A pallet conveyor's side plates are 4 mm steel, each standing on two folded feet 80 mm wide that reach 81 mm out and have an inside bend radius of 4 mm; this piece, used in pairs, stiffens a foot's corner. An M12 bolt goes through the foot's middle, 64 mm out, and a spanner must reach it. When the vehicle hits its end stops, each foot takes 1.8 kN across the plate, acting 200 mm above the foot; a bearer braces the plate from 115 to 145 mm up. The yearly need is 960.

Alone, an 80 mm wide foot of 4 mm sheet would have to bend under 1.8 kN x 200 mm = 360 N m, far beyond yield. A triangular web on each side of the bolt turns that into a load in its own plane. It is laser-cut from 5 mm S235 and welded along both edges.

The base runs 75 mm out, just short of the foot's edge. The height is 140 mm, because the plate needs help up to where the bearer braces it. The worst place is just below the bearer: the web is 24 mm deep there, and two of them carry 154 N m at about 155 MPa, with the plate ignored.

The inner corner is cut off by 8 mm to clear the bend. Both tips end 12 mm wide, not in a point that the weld would burn away.

The part in CadQuery (millimetres):

```python
"""Foot gusset. Stands in the corner between a beam plate and its foot, on each side of the bolt."""

import cadquery as cq

SHOE = 81
GUSSET_T = 5
GUSSET_H = 140
GUSSET_TIP = 12
GUSSET_RELIEF = 8

reach, relief = SHOE - 6, GUSSET_RELIEF
result = (
    cq.Workplane("YZ")
    .polyline([(relief, 0), (reach, 0), (reach, GUSSET_TIP), (GUSSET_TIP, GUSSET_H), (0, GUSSET_H), (0, relief)])
    .close()
    .extrude(GUSSET_T / 2, both=True)
)
```
